Carries a welding torch out of a housing and back, in rain and spatter. Datum: top face at the front end, on the centreline; y rearward, z up, mm.

- Guide rail on top: 15 wide, 520 long, y 33 to 553, M3 screws every 40 from y 53. It runs in two blocks 90 apart; run out, the front block is at y 427.
- Rack: 10 × 12 × 377, middle at x 9, y 392, back at z −10, teeth down; M4 threads at y 227, 337, 447, 557.
- Two stop dogs, 12 × 24 × 15 high, at x −8, y 68 and 496; M4 threads 12 apart along y.
- Torch holder: tongue 29.6 wide, 26 long, top at z −4; M5 at x ±9, y 13.
- Payload 39 N, 171 ahead of the front end. It may sink 0.6 at most from the arm's bending.
- Room: 45 wide, 25 below the top face, but only 23 at x 14 to 21, where the hub of the rack's pinion turns. Below z −15.8 it ends at x 20.8 on that side, at the screw heads of the pinion's motor.
- The carriage's stop block stands between the dogs, at x −14 to −2, and reaches up to z −7.
- Rack and dogs need shelter from spatter.

40 a year.

Stiffness in a low space decides this part. An inverted channel 40 × 22 in steel, with the rail on top, has an E × I of about 6.9 × 10⁹ N mm². The payload acts 598 ahead of the front block and bends it 0.40 mm, and the span between the blocks adds 0.06. Aluminium would give about 0.9 and fail.

The channel's 5 mm legs shield rack and dogs from the side. From below they stay open to spatter, so a brush on the carriage sweeps the teeth ahead of the pinion. Its web is 4 mm, which gives the rail's M3 screws their thread. The rack lies on a ledge at z −10; beside it and at the front the channel goes up to the web, for dogs, stop block and tongue. Rack and dog screws are countersunk from above, so they pass under rail and blocks.

I mill it from normalised flat bar, because removing so much from one side would let stressed bar bow. The rail's seat is finished after the channel, with the bar clamped as it lies free, so that it takes out any bow that is left. A light last cut, with the bar clamped on that seat, brings the rack's ledge parallel to it. Zinc plating keeps rust off.

CAD program (CadQuery, mm):

```python
"""Arm. The origin lies on the top face, 32 behind the front end: y here is the brief's y less 32."""

import cadquery as cq

CLEARANCE = {3: 3.4, 4: 4.5, 5: 5.5, 6: 6.6, 8: 9}  # ISO 273 medium


def grid(xs, ys):
    return [(x, y) for x in xs for y in ys]


def pair(middle, apart):
    return (middle - apart / 2, middle + apart / 2)


def row(middle, pitch, count):
    return [middle + pitch * (k - (count - 1) / 2) for k in range(count)]


Y_STROKE = 350
OVERRUN = 5
GUIDE_PITCH = 40
Y_RAIL_L = 520
Y_RAIL_Y = 261
RACK_W = 10
Y_MOTOR_Y = 185
STOP_Y = 75
STOP_BLOCK = (12, 24, 25)
Y_BUFFER = (10, 10, 4, 10)
ARM_W, ARM_H, ARM_WEB, ARM_LEG, ARM_FRONT, ARM_REAR = 40, 22, 4, 5, -32, 548
RACK_LANE, DOG_LANE = 9, -8
RACK_SEAT, RACK_SEAT_FRONT = 10, 10  # the rack lies on a ledge in the channel, so that the pinion's hub passes under the leg
Y_RACK_Y = Y_MOTOR_Y + Y_STROKE / 2
Y_RACK_SCREWS = row(Y_RACK_Y, 110, 4)
DOG, DOG_SCREWS = (12, 24, 15), pair(0, 12)
DOG_REACH = STOP_BLOCK[1] / 2 + Y_BUFFER[1] + OVERRUN + DOG[1] / 2
DOG_Y = (STOP_Y - DOG_REACH, STOP_Y + DOG_REACH + Y_STROKE)
TONGUE_L = 26
Y_RAIL_SCREWS = row(Y_RAIL_Y, GUIDE_PITCH, Y_RAIL_L // GUIDE_PITCH)
TONGUE_SCREWS = (pair(0, 18), [ARM_FRONT + TONGUE_L / 2])


def arm_floor():
    """The channel's floor beside and ahead of the rack's ledge; it runs out at both ends."""
    half, ledge, front, rear = ARM_W / 2 - ARM_LEG, RACK_LANE - RACK_W / 2, ARM_FRONT - 10, ARM_REAR + 10
    middle = -ARM_WEB - ARM_H / 2
    return (
        cq.Workplane("XY", origin=(0, 0, -ARM_WEB))
        .polyline([(-half, front), (half, front), (half, RACK_SEAT_FRONT),
                   (ledge, RACK_SEAT_FRONT), (ledge, rear), (-half, rear)])
        .close()
        .extrude(-ARM_H)
        .edges(cq.selectors.NearestToPointSelector((half, RACK_SEAT_FRONT, middle)))
        .fillet(8.5)
        .edges(cq.selectors.NearestToPointSelector((ledge, RACK_SEAT_FRONT, middle)))
        .fillet(2)
    )


length, centre = ARM_REAR - ARM_FRONT, (ARM_FRONT + ARM_REAR) / 2

# the legs shield rack and dogs from the side
channel = (
    cq.Workplane("XY", origin=(0, centre, -RACK_SEAT))
    .rect(ARM_W - 2 * ARM_LEG, length)
    .extrude(-ARM_H)
)

arm = (
    cq.Workplane("XY", origin=(0, centre, 0))
    .rect(ARM_W, length)
    .extrude(-ARM_H)
    .cut(channel)
    .cut(arm_floor())
)

dog_screws = [dog + y for dog in DOG_Y for y in DOG_SCREWS]

result = (
    arm.faces(">Z").workplane(origin=(0, 0, 0))
    # rail, M3
    .pushPoints(grid([0], Y_RAIL_SCREWS))
    .hole(3)
    # rack and dogs, countersunk for ISO 10642
    .pushPoints(grid([RACK_LANE], Y_RACK_SCREWS) + grid([DOG_LANE], dog_screws))
    .cskHole(CLEARANCE[4], 2.25 * 4, 90)
    # nose
    .pushPoints(grid(*TONGUE_SCREWS))
    .hole(CLEARANCE[5])
)
```
